A moulded cover closes the belt case at the back of a robot's elbow, and this part keeps grinding dust out of the joint between them. Looking at the case with the driven pulley's centre as datum, its outer corners lie at (-64, ±64) with 62 mm radii and at (172, ±58) with 17 mm radii; its wall is 11 mm wide. The cover's edge stays 1 mm inside the case's outline. Seven M4 screws clamp the cover, at (-58, 0), (0, ±57), (90, ±54.5) and (166.5, ±36). The faces are machined metal and 3 mm plastic, near grease and warm motors. The cover comes off whenever the belt is changed. Annual quantity: 400.

Up to 90 mm lies between screws, and the cover is only 3 mm of plastic. The seal must therefore close under light pressure, which a flat gasket of soft sponge rubber does and one of solid rubber does not. A cord would need a groove in a wall that already holds the screws.

Solid NBR sheet, 1 mm thick and squeezed to 0.8 mm, would stand grease but not keep the dust out. That squeeze takes about 1 MPa, or 10 N per mm of band, and a 10 mm strip of the cover would bow some 30 mm under it between screws 90 mm apart. So the rubber would be squeezed only beside the screws, and the joint could gape midway.

The gasket is therefore soft closed-cell nitrile sponge, 2 mm thick, that gives 25% at no more than 0.035 MPa. The screws are tightened only until it is 1 mm thick beside them. The cover's designer is asked to place the cover that 1 mm off the case, where solid sheet would leave 0.8 mm; its M4x12 screws still reach 8 mm into the case. The sponge then pulls on each with only some 40 N, so they need a dry locking patch on their threads, or the moving arm shakes them loose. The patch is asked of the screws' designer, in place of liquid threadlocker, which can crack the plastic cover. The sponge pushes with some 0.7 N per mm beside the screws and 0.14 N per mm midway. Under that, the same strip of cover bows about 0.8 mm, which leaves the sponge squeezed by 0.2 mm midway.

The outside matches the cover, 1 mm within the case, so no rubber shows. The inside is flush with the case's wall, so nothing hangs toward the belt. That leaves a band 10 mm wide. The seven holes are 4.5 mm and keep at least 2 mm of rubber on either side.

Knife cutting from sheet on a plotter suits a long, narrow ring and needs no die. A laser must not be used: nitrile sponge is mostly blended with PVC, which gives off acid fumes when burnt. Being one piece held by its screw holes, the gasket goes back in the same place after a belt change.

CAD program (CadQuery, mm):

```python
"""J4 cover gasket."""

import cadquery as cq

CLEARANCE = {3: 3.4, 4: 4.5, 5: 5.5, 6: 6.6, 8: 9, 10: 11}
GASKET_T = 2  # soft closed-cell nitrile sponge, as cut

BELT_BOX_R = 64
BELT_BOX = [(-BELT_BOX_R, -BELT_BOX_R, 62), (172, -58, 17), (172, 58, 17), (-BELT_BOX_R, BELT_BOX_R, 62)]
REAR_COVER_BOLTS = [(-58, 0), (0, 57), (0, -57), (90, 54.5), (90, -54.5), (166.5, 36), (166.5, -36)]


def slab(by, thickness):
    """The belt box outline, inset and drawn from z = 0 up."""
    return (
        cq.Workplane("XY")
        .polyline([(u, v) for u, v, r in BELT_BOX])
        .close()
        .offset2D(-by, "intersection")
        .extrude(thickness)
        .edges("|Z and <X")
        .fillet(BELT_BOX[0][2] - by)
        .edges("|Z and >X")
        .fillet(BELT_BOX[1][2] - by)
    )


belt_room = slab(11, GASKET_T)

result = (
    slab(1, GASKET_T)
    .cut(belt_room)
    .faces(">Z")
    .workplane(origin=(0, 0, 0))
    .pushPoints(REAR_COVER_BOLTS)
    .hole(CLEARANCE[4])
)
```
